Make the soft thumb of a prosthetic hand, 2,000 a year, to cover a flat metal core 4 mm thick that swings 51° about the origin and pinches with 60 N near its tip, inside a thin glove. The core's inner edge runs through (-0.6, 7.3), (8.1, 14.5), (19.9, 28.8), (22.2, 32.5), (23, 36.3), (24.4, 45.9) and (26.9, 50.2), its outer edge through (8.1, -4.3), (16.4, 6.6), (27.7, 24.7), (30.1, 30), (31, 35.2), (31.2, 47.2) and (31, 51.9). Round the pivot stand a fixed pad and a collar, both under 10 mm across, one on each flat side of the core, and a frame plate lies 5.6 mm from the core's mid-plane.

The core tapers steadily from its root to its tip, so the sleeve slides on like a glove finger and holds by its snug, bent fit. TPU, injection moulded, gives the grip and comes off its mould core easily.

The difficult end is the root. The sleeve should cover the thumb as far down as possible, yet a fixed pad stands beside the pivot. I cut the mouth with a round of 8.6 mm radius about the pivot. Because the cut is concentric, the gap of nearly 4 mm to pad and collar is the same at every thumb angle.

The sleeve is 9.4 mm wide, or 4.7 mm from the mid-plane, which clears the frame plate by 0.9 mm. The wall is 1.5 mm on both edges and 2.3 mm at the end. The tip is rounded with 2.2 mm, so it is blunt where it presses on the glove.

The model, in CadQuery:

```python
"""Thumb sleeve."""

import math
import cadquery as cq


def polar(radius, angle, about=(0, 0)):
    return (about[0] + radius * math.cos(math.radians(angle)), about[1] + radius * math.sin(math.radians(angle)))


TAIL = polar(12.5, -105)  # the link pin, from the thumb's pivot
CORE_T = 4
ROOT_R = 6.3
SLEEVE_W, SLEEVE_EDGE, SLEEVE_WALL, THUMB_TIP, TIP_WALL = 9.4, 3.4, 1.5, 2.2, 2.3
SLEEVES = {
    "thumb": [((-1.5, 8.5), (9, -5.5)), ((7, 15.5), (17.5, 5.5)), ((18.5, 29.5), (29, 24)), ((20.7, 33), (31.5, 29.5)), ((21.5, 36.5), (32.5, 35)),
              ((22.5, 45.5), (32.7, 47.5)), ((26.5, 52.5), (32.3, 55))],
}
SLEEVE_NOTCH = {"thumb": 8.6}
TAIL_R, HEEL_R = 4.75, 1.5
TAIL_HEEL = polar(16.2, -100)  # carries the thumb's back on to the waist of the frame


def belt(corners):
    """The outline that a belt takes anticlockwise round corners (x, y) and rounds (x, y, radius); a negative radius is hollow."""
    rounds = [(c[:2], c[2] if len(c) > 2 else 0) for c in corners]
    runs = []
    for (a, ra), (b, rb) in zip(rounds, rounds[1:] + rounds[:1]):
        way = math.degrees(math.atan2(b[1] - a[1], b[0] - a[0]) + math.asin((ra - rb) / math.dist(a, b)))
        runs.append((polar(ra, way - 90, a), polar(rb, way - 90, b)))
    outline = cq.Workplane("XY").moveTo(*runs[0][0])
    for (_, end), (following, _) in zip(runs, runs[1:] + runs[:1]):
        outline = outline.lineTo(*end)
        if math.dist(end, following) > 1e-6:
            outline = outline.tangentArcPoint(following, relative=False)
    return outline.close()


def blade(digit):
    """The two edges of a digit's core, from the sleeve's mouth to its tip: the sleeve's outline less its wall."""
    stations, edges = [[cq.Vector(p) for p in station] for station in SLEEVES[digit]], [[], []]
    for side in (0, 1):
        for k, station in enumerate(stations):
            near = (stations[max(k - 1, 0)][side], stations[min(k + 1, len(stations) - 1)][side])
            across = (station[1 - side] - station[side]).normalized()
            lean = min(abs(across.cross((p - station[side]).normalized()).z) for p in near if p != station[side])
            point = station[side] + across * (SLEEVE_WALL / lean)
            if k == len(stations) - 1:
                point = point - (point - edges[side][-1]).normalized() * (TIP_WALL / lean)
            edges[side].append(point)
    return [[(p.x, p.y) for p in edge] for edge in edges]


def core(digit):
    back, pad = blade(digit)
    lower = [(0, 0, ROOT_R), (*TAIL, TAIL_R), (*TAIL_HEEL, HEEL_R)]
    tip_corners = cq.selectors.NearestToPointSelector((*pad[-1], 0)) + cq.selectors.NearestToPointSelector((*back[-1], 0))
    return belt(lower + pad + back[::-1]).extrude(CORE_T / 2, both=True).edges(tip_corners).fillet(0.8)


def sleeve_body(digit):
    sections = []
    for station in SLEEVES[digit]:
        back, pad = [cq.Vector(p) for p in station]
        across = pad - back
        plane = cq.Plane(origin=back + across * 0.5, xDir=across, normal=cq.Vector(-across.y, across.x, 0))
        section = cq.Sketch().rect(across.Length, SLEEVE_W).vertices().fillet(min(SLEEVE_EDGE, 0.47 * across.Length))
        sections.append(section.moved(plane.location))
    return (
        cq.Workplane("XY")
        .placeSketch(*sections)
        .loft(ruled=True)
        .faces(cq.selectors.NearestToPointSelector(plane.origin.toTuple()))
        .edges()
        .fillet(THUMB_TIP)
        .cut(cq.Workplane("XY").circle(SLEEVE_NOTCH[digit]).extrude(SLEEVE_W, both=True))
    )


digit = "thumb"

result = sleeve_body(digit).cut(core(digit))
```
